- Job: mounts a 17 kg servo motor to its machine, and carries the shaft's front bearing and seal.
- Datum: mounting face z = 0, shaft axis; the shaft points to +z.
- Machine: 176 mm square, pilot 114.3 h7 × 3.2, four M12 screws on a 200 circle.
- Bearing 80 × 18, from z −28 to −10. A plate behind it is held by four M4 screws on a 92 circle at 45°, and has to clamp its outer ring.
- Shaft circlip in front of the bearing, from z −10 to −8.25, about 50 mm across. It turns with the shaft and goes in from the front, before the seal, spread to about 52 mm.
- Shaft seal 62 across, 7 wide, in front of the bearing, around a 38 mm shaft.
- Motor frame: joint at z −18, bore 157. Four M6 cap screws with 12 mm washers enter it from the front at (−50, 79.5) and its quarter turns, heads below the mounting face. A 4 mm dowel stands 3 mm out at (50, 79.5).
- Loads: 784 N radial at z 40, which puts 1,150 N on the bearing; 343 N axial.
- IP67. 6,000 a year, on tooling shared with sister motors.

A380, die-cast, suits a wide plate with many pockets at this volume; the fits are then turned, with 0.6 mm of stock on their faces. Solid, an 18 mm plate would be heavy and porous, so pockets 13 mm deep thin the rim, and eight ribs tie the bearing boss to the spigot across the dish behind.

The bearing's seat is 79.98 mm, a light press. It is 17.8 mm deep, so the ring stands 0.2 mm proud and the plate nips it rather than the boss. A 3.1 mm web parts bearing and seal.

Each M6 screw sits in an open notch 9 mm deep: washer and head take 7.6 mm, and 1.4 mm is left below the mounting face. The spigot, 156.96 mm across, carries an O-ring groove. The dowel's hole has a flat floor because a cored pocket lies behind it. Cut edges on the mounting face are broken by 0.3 mm, as fitters carry the motor by them.

The model, in FreeCAD:

```python
"""Front flange."""

import math
import FreeCAD as App
import Part
from FreeCAD import Vector

DRAFT = 1  # degrees, on castings and mouldings
STOCK = 0.6  # on the machined faces of die castings
PLAY = 0.04  # on the diameter of spigots and slip fits, finish-turned to H7/g6
SEAT_GRIP = 0.02
LEAD_IN = 0.5
ROOT = 0.5  # radius at turned shoulders
EDGE_BREAK = 0.3  # on the flange's cut edges, which the fitter carries the motor by
CORD_GROOVE_W = 2.15
CORD_GROOVE_DEEP = 1.2
CLEAR = {3: 3.4, 4: 4.5, 5: 5.5, 6: 6.6}  # clearance holes, by thread
FLANGE_W, FLANGE_T, FLANGE_CORNER_D = 176, 18, 232
MOUNT_PCD, MOUNT_HOLE, FLANGE_EDGE = 200, 13.5, 0.8
PILOT_D, PILOT_H = 114.3, 3.2
RECESS_IN, RECESS_OUT = 36, PILOT_D / 2 - 4.5  # radii of the recess in the pilot
NOTCH_W, NOTCH_DEEP = 13, 9
FLANGE_WALL, RIB_W, FLANGE_RIBS = 6.5, 4, 8
SPIGOT_H, SPIGOT_WALL = 5, 4.5
POCKET_WALL, POCKET_DEEP, MOUNT_BOSS_D, CORE_HOLE_D = 4, 13, 22, 4
SEAL_D = 62
SEAL_SEAT_Z = -4.5
WEB_HOLE, WEB_Z, FRONT_SHOULDER_D = 54, -7.6, 70
FRONT_BOSS_D, FRONT_EAR_D, RETAINER_NIP = 90, 9, 0.2  # the bearing stands proud of its boss by the nip
RETAINER_PCD = 92
RETAINER_THREAD_DEEP = 9
FRONT_BEARING, FRONT_BEARING_Z = (40, 80, 18), -28  # 6208
FRONT_BORE = 157
BOLT_X = -50
BOLT_Y = 79.5
DOWEL_AT, DOWEL_D, DOWEL_L, DOWEL_DEEP = (-BOLT_X, BOLT_Y), 4, 10, 7
DOWEL_OUT = DOWEL_L - DOWEL_DEEP
FLANGE_DOWEL_DEEP = DOWEL_OUT + 0.7
FRONT_BOSS_Z = FRONT_BEARING_Z + RETAINER_NIP
FRONT_CLIP_Z = FRONT_BEARING_Z + FRONT_BEARING[2]


def polar(radius, angle):
    return radius * math.cos(math.radians(angle)), radius * math.sin(math.radians(angle))


def around(radius, count, start=0):
    return [polar(radius, start + k * 360 / count) for k in range(count)]


def corners(x, y):
    return [(x, y), (-x, y), (-x, -y), (x, -y)]


def pinwheel(x, y):
    return [(x, y), (-y, x), (-x, -y), (y, -x)]


def lean(depth, angle=DRAFT):
    """How far a drafted wall moves over that depth."""
    return abs(depth) * math.tan(math.radians(angle))


BOLTS = pinwheel(BOLT_X, BOLT_Y)
MOUNT_HOLES = around(MOUNT_PCD / 2, 4, 45)
CORE_HOLES = pinwheel(BOLT_X - 10.5, BOLT_Y - 3.5)  # between the flange's notches and its mounting holes
RETAINER_SCREWS = around(RETAINER_PCD / 2, 4, 45)


def placed(shape, points):
    """Copies of a shape at points (x, y)."""
    return [shape.translated(Vector(x, y, 0)) for x, y in points]


def turned(shape, count, start=0):
    """Copies of a shape, spread evenly about z."""
    return [shape.rotated(Vector(), Vector(0, 0, 1), start + k * 360 / count) for k in range(count)]


def level(shape, z):
    """The edges that lie at that height."""
    return [e for e in shape.Edges if abs(e.BoundBox.ZMin - z) < 0.01 and abs(e.BoundBox.ZMax - z) < 0.01]


def belt(circles):
    """The edges of an outline that runs counterclockwise around circles (x, y, radius).

    It passes a circle of negative radius on the other side, which gives a hollow arc.
    """
    following = circles[1:] + circles[:1]
    leaving = []  # the direction of the outline's normal between one circle and the next
    for (x, y, r), (x2, y2, r2) in zip(circles, following):
        apart = math.hypot(x2 - x, y2 - y)
        leaving.append(math.atan2(y2 - y, x2 - x) - math.acos(round((r - r2) / apart, 12)))
    edges = []
    for i, (x, y, r) in enumerate(circles):
        start, end = leaving[i - 1], leaving[i]
        sweep = (end - start) % (2 * math.pi) if r > 0 else -((start - end) % (2 * math.pi))
        arc = [Vector(x + r * math.cos(a), y + r * math.sin(a), 0) for a in (start, start + sweep / 2, start + sweep)]
        edges.append(Part.Arc(*arc).toShape())
        x2, y2, r2 = following[i]
        to = Vector(x2 + r2 * math.cos(end), y2 + r2 * math.sin(end), 0)
        if (to - arc[2]).Length > 1e-5:
            edges.append(Part.LineSegment(arc[2], to).toShape())
    return edges


def revolved(points):
    """A solid of revolution about z, through points (radius, z), or (radius, z, corner radius)."""
    spots = [Vector(p[0], 0, p[1]) for p in points]
    stops = []
    for i, p in enumerate(points):
        spot = spots[i]
        if len(p) == 3:
            before = (spots[i - 1] - spot).normalize()
            after = (spots[(i + 1) % len(spots)] - spot).normalize()
            half = before.getAngle(after) / 2
            reach = p[2] / math.tan(half)
            middle = (before + after).normalize() * (p[2] / math.sin(half) - p[2])
            stops.append([spot + before * reach, spot + middle, spot + after * reach])
        else:
            stops.append([spot])
    edges = []
    for stop, following in zip(stops, stops[1:] + stops[:1]):
        if len(stop) == 3:
            edges.append(Part.Arc(*stop).toShape())
        edges.append(Part.LineSegment(stop[-1], following[0]).toShape())
    return Part.Face(Part.Wire(edges)).revolve(Vector(), Vector(0, 0, 1), 360)


def drafted(edges, start, end, angle=DRAFT, radius=0):
    """A prism over a smooth outline at z = start that narrows toward z = end, where its edges may be rounded."""
    inset = lean(end - start, angle)
    narrow = []
    for edge in edges:
        curve = edge.Curve
        if isinstance(curve, Part.Circle):
            curve.Radius = curve.Radius - inset * curve.Axis.z
            narrow.append(curve.toShape(edge.FirstParameter, edge.LastParameter))
        else:
            inward = Vector(0, 0, 1).cross(edge.tangentAt(edge.FirstParameter))
            a, b = edge.valueAt(edge.FirstParameter), edge.valueAt(edge.LastParameter)
            narrow.append(Part.LineSegment(a + inward * inset, b + inward * inset).toShape())
    wires = [Part.Wire(edges).translated(Vector(0, 0, start)), Part.Wire(narrow).translated(Vector(0, 0, end))]
    prism = Part.makeLoft(wires, True, True)
    if radius:
        prism = prism.makeFillet(radius, level(prism, end))
    return prism


def pin(d, start, end, angle=DRAFT):
    """A round boss or cored hole, d across at z = start, that narrows toward z = end."""
    way = Vector(0, 0, math.copysign(1, end - start))
    return Part.makeCone(d / 2, d / 2 - lean(end - start, angle), abs(end - start), Vector(0, 0, start), way)


def tapped(d, start, deep):
    """A blind metric thread upward from z = start, drilled three pitches deeper."""
    pitch = {3: 0.5, 4: 0.7, 5: 0.8, 6: 1}[d]
    drill, end, drill_end = d - pitch, start + deep, start + deep + 3 * pitch
    return revolved([(0, start), (d / 2, start), (d / 2, end), (drill / 2, end), (drill / 2, drill_end), (0, drill_end + 0.18 * drill)])


def cord_groove(bore, z):
    """An O-ring groove about z, on a spigot that enters this bore."""
    floor, half = bore / 2 - CORD_GROOVE_DEEP, CORD_GROOVE_W / 2
    return revolved([(floor, z - half), (bore / 2 + 1, z - half), (bore / 2 + 1, z + half), (floor, z + half)])


FRONT_CORD_Z = -FLANGE_T - 2.2
SEAL_LEAD = [(SEAL_D / 2 + 0.4, PILOT_H), (SEAL_D / 2, PILOT_H - 1.2)]
FLANGE_FRONT_FACES = [(SEAL_D / 2 - 2, PILOT_H), (PILOT_D / 2 - LEAD_IN, PILOT_H), (PILOT_D / 2, PILOT_H - LEAD_IN), (PILOT_D / 2, 0, ROOT), (FLANGE_CORNER_D / 2 + 1, 0)]
FLANGE_SEAL_BORE = [*SEAL_LEAD, (SEAL_D / 2, SEAL_SEAT_Z, ROOT), (WEB_HOLE / 2, SEAL_SEAT_Z), (WEB_HOLE / 2, WEB_Z - 1)]
FRONT_SPIGOT_R = (FRONT_BORE - PLAY) / 2
FLANGE_REAR_FACES = [(FRONT_SPIGOT_R - SPIGOT_WALL - 2, -FLANGE_T - SPIGOT_H), (FRONT_SPIGOT_R - LEAD_IN, -FLANGE_T - SPIGOT_H), (FRONT_SPIGOT_R, -FLANGE_T - SPIGOT_H + LEAD_IN),
                     (FRONT_SPIGOT_R, -FLANGE_T, ROOT), (FLANGE_CORNER_D / 2 - FLANGE_EDGE, -FLANGE_T), (FLANGE_CORNER_D / 2 + 1, 1 + FLANGE_EDGE - FLANGE_T)]
FRONT_SEAT_R = (FRONT_BEARING[1] - SEAT_GRIP) / 2
FLANGE_BEARING_BORE = [(FRONT_SEAT_R + LEAD_IN, FRONT_BOSS_Z), (FRONT_SEAT_R, FRONT_BOSS_Z + LEAD_IN), (FRONT_SEAT_R, FRONT_CLIP_Z, ROOT),
                       (FRONT_SHOULDER_D / 2, FRONT_CLIP_Z), (FRONT_SHOULDER_D / 2, WEB_Z, ROOT), (WEB_HOLE / 2 - 2, WEB_Z)]


def flange_outline():
    """A square with its corners turned to a circle, and a radius of 2 where they meet"""
    side = FLANGE_W / 2 - 2
    along = math.sqrt((FLANGE_CORNER_D / 2 - 2) ** 2 - side ** 2)
    circles = []
    for (x, y), (x2, y2) in zip(pinwheel(side, along), pinwheel(along, side)):
        circles += [(x, y, 2), (0, 0, FLANGE_CORNER_D / 2), (x2, y2, 2)]
    return belt(circles)


def flange_pockets():
    """The cored pockets in the mounting face, between the rim, the bosses and their ribs"""
    r = 1.3  # in the pockets' corners
    bore, boss, notch = FRONT_BORE / 2 - 0.5, MOUNT_BOSS_D / 2, NOTCH_W / 2 + POCKET_WALL
    mount_x, mount_y = MOUNT_HOLES[0]
    notch_x, notch_y = BOLTS[3]
    # Centres of the corner radii
    rim, rib, beside_boss = FLANGE_W / 2 - POCKET_WALL - r, RIB_W / 2 + r, mount_x - boss - r
    inner = math.sqrt((bore + r) ** 2 - rib ** 2)
    outer = MOUNT_PCD / 2 - math.sqrt((boss + r) ** 2 - rib ** 2)
    (x1, y1), (x2, y2) = [((u - rib) / math.sqrt(2), (u + rib) / math.sqrt(2)) for u in (inner, outer)]  # along the diagonal rib
    wedge_x = notch_x - math.sqrt((notch + r) ** 2 - (beside_boss - notch_y) ** 2)
    plain = belt([(beside_boss, rim, r), (rib, rim, r), (rib, inner, r), (0, 0, -bore), (x1, y1, r), (x2, y2, r), (mount_x, mount_y, -boss)])
    notched = belt([(rim, rib, r), (rim, notch_y - notch - r, r), (notch_x, notch_y, -notch), (wedge_x, beside_boss, r),
                    (mount_x, mount_y, -boss), (y2, x2, r), (y1, x1, r), (0, 0, -bore), (inner, rib, r)])
    return [pocket for edges in (plain, notched) for pocket in turned(drafted(edges, STOCK, -POCKET_DEEP, 2.5, 0.6), 4)]


def flange_rib(x, y, start, end, angle):
    """A drafted rib, 2x by 2y at z = start"""
    inset = lean(end - start, angle)
    wires = []
    for half_x, half_y, z in ((x, y, start), (x - inset, y - inset, end)):
        points = [Vector(px, py, z) for px, py in corners(half_x, half_y)]
        wires.append(Part.makePolygon(points + points[:1]))
    return Part.makeLoft(wires, True, True)


def flange_casting():
    joint, face, spigot_end, boss_end = -FLANGE_T - STOCK, STOCK, -FLANGE_T - SPIGOT_H - STOCK, FRONT_BOSS_Z - STOCK
    pilot, nose, spigot, boss = PILOT_D / 2 + STOCK, PILOT_H + STOCK, FRONT_BORE / 2 + STOCK, FRONT_BOSS_D / 2
    inside, seal, seat = FRONT_BORE / 2 - SPIGOT_WALL, SEAL_D / 2 - STOCK, FRONT_BEARING[1] / 2 - STOCK
    casting = drafted(flange_outline(), joint, face)
    casting = casting.fuse(revolved([(0, nose), (pilot - 0.1, nose), (pilot + 0.1, face), (spigot + 0.1, joint), (spigot - 0.1, spigot_end), (0, spigot_end)]))
    # The dish behind the face, with the bearing boss and its ribs
    casting = casting.cut(revolved([(0, -FLANGE_WALL), (inside - 0.7, -FLANGE_WALL, 3), (inside, spigot_end), (0, spigot_end)]))
    bearing_boss = revolved([(0, -FLANGE_WALL), (boss + 2.5, -FLANGE_WALL), (boss + 0.7, -FLANGE_WALL - 1.2, 2), (boss, boss_end), (0, boss_end)])
    bearing_boss.rotate(Vector(), Vector(0, 0, 1), 45)  # its seam lies under an ear
    rib = flange_rib((inside - boss) / 2 + 2, RIB_W / 2 + 0.4, -FLANGE_WALL + 1, -FLANGE_T, 2)
    ribs = turned(rib.translated(Vector((inside + boss) / 2, 0, 0)), FLANGE_RIBS)
    ear = pin(FRONT_EAR_D + 1.2, -FLANGE_WALL + 1, boss_end, 1.5)
    ears = turned(ear.translated(Vector(RETAINER_PCD / 2, 0, 0)), 4, 45)
    casting = casting.fuse(bearing_boss)
    casting = casting.fuse(ribs)
    casting = casting.fuse(ears).removeSplitter()
    casting = casting.cut(placed(pin(3.1, boss_end, boss_end + 8, 2), RETAINER_SCREWS))
    casting = casting.cut(placed(pin(5.6, nose, 1 - POCKET_DEEP, 3), RETAINER_SCREWS))
    # The recess inside the pilot and the cored bore
    casting = casting.cut(revolved([(RECESS_IN, nose), (RECESS_IN + 0.5, -3, 1.5), (RECESS_OUT - 0.5, -3, 1.5), (RECESS_OUT, nose)]))
    casting = casting.cut(revolved([(0, nose), (seal + 0.2, nose), (seal - 0.2, SEAL_SEAT_Z + STOCK, 1), (WEB_HOLE / 2 - STOCK + 0.1, SEAL_SEAT_Z + STOCK), (WEB_HOLE / 2 - STOCK - 0.1, WEB_Z - STOCK),
                                    (FRONT_SHOULDER_D / 2 - STOCK - 0.2, WEB_Z - STOCK, 1), (FRONT_SHOULDER_D / 2 - STOCK, FRONT_CLIP_Z - STOCK), (seat - 0.3, FRONT_CLIP_Z - STOCK, 1),
                                    (seat + 0.3, boss_end), (0, boss_end)]))
    notch_r = (NOTCH_W + 0.6) / 2
    notch = drafted(belt([(BOLT_X, BOLT_Y, notch_r), (BOLT_X, BOLT_Y + 20, notch_r)]), face, -NOTCH_DEEP, 3)
    casting = casting.cut(turned(notch, 4))
    casting = casting.cut(flange_pockets())
    slit = drafted(belt([(x, y, 1.7) for x, y in corners(1.9 - 1.7, 7 - 1.7)]), face, -POCKET_DEEP, 2.5, 0.8)
    beside = corners(FLANGE_W / 2 - 5.3, MOUNT_HOLES[0][1] - 3)  # cores beside the mounting holes
    casting = casting.cut(placed(slit, beside))
    casting = casting.cut(placed(slit.rotated(Vector(), Vector(0, 0, 1), 90), [(y, x) for x, y in beside]))
    casting = casting.cut(placed(pin(CORE_HOLE_D, face, -POCKET_DEEP, 2.5), CORE_HOLES))
    casting = casting.cut(placed(pin(CLEAR[6] - 0.6, -NOTCH_DEEP, joint, 2), BOLTS))
    casting = casting.cut(placed(pin(MOUNT_HOLE - 0.5, face, joint, 1.5), MOUNT_HOLES))
    return casting


far = FLANGE_CORNER_D / 2 + 1
flange = flange_casting()
flange = flange.cut(revolved([*FLANGE_FRONT_FACES, (far, 10), (FLANGE_FRONT_FACES[0][0], 10)]))
flange = flange.cut(revolved([(0, PILOT_H), *FLANGE_SEAL_BORE, (0, WEB_Z - 1)]))
flange = flange.cut(revolved([*FLANGE_REAR_FACES, (far, -40), (0, -40), (0, FRONT_BOSS_Z), (FLANGE_REAR_FACES[0][0], FRONT_BOSS_Z)]))
flange = flange.cut(revolved([(0, FRONT_BOSS_Z), *FLANGE_BEARING_BORE, (0, WEB_Z)]))
flange = flange.cut(cord_groove(FRONT_BORE, FRONT_CORD_Z))
flange = flange.cut(placed(tapped(4, FRONT_BOSS_Z, RETAINER_THREAD_DEEP), RETAINER_SCREWS))
flange = flange.cut(placed(Part.makeCylinder(MOUNT_HOLE / 2, 40, Vector(0, 0, -30)), MOUNT_HOLES))
flange = flange.cut(placed(pin(MOUNT_HOLE + 2 * FLANGE_EDGE, -FLANGE_T, 2 * FLANGE_EDGE - FLANGE_T, 45), MOUNT_HOLES))
flange = flange.cut(placed(Part.makeCylinder(CLEAR[6] / 2, 40, Vector(0, 0, -30)), BOLTS))
# the dowel's hole has a flat floor, as a cored pocket lies behind it
flange = flange.cut(Part.makeCylinder((DOWEL_D + 0.2) / 2, FLANGE_DOWEL_DEEP, Vector(*DOWEL_AT, -FLANGE_T)))
flange = flange.Solids[0]
# Broken edges: all of the mounting face's, the sides of the joint face, and both rims of the pilot's recess
flange = flange.makeChamfer(EDGE_BREAK, [e for e in level(flange, 0) if e.CenterOfMass.Length > PILOT_D / 2 + 1])
straight = [e for e in level(flange, -FLANGE_T) if isinstance(e.Curve, Part.Line)]
flange = flange.makeChamfer(EDGE_BREAK, sorted(straight, key=lambda e: e.Length)[-4:])
inner, outer = RECESS_IN - EDGE_BREAK, RECESS_OUT + EDGE_BREAK
flange = flange.cut(revolved([(inner, PILOT_H), (inner + 1, PILOT_H - 1), (outer - 1, PILOT_H - 1), (outer, PILOT_H)]))

result = flange
Part.show(result)
```
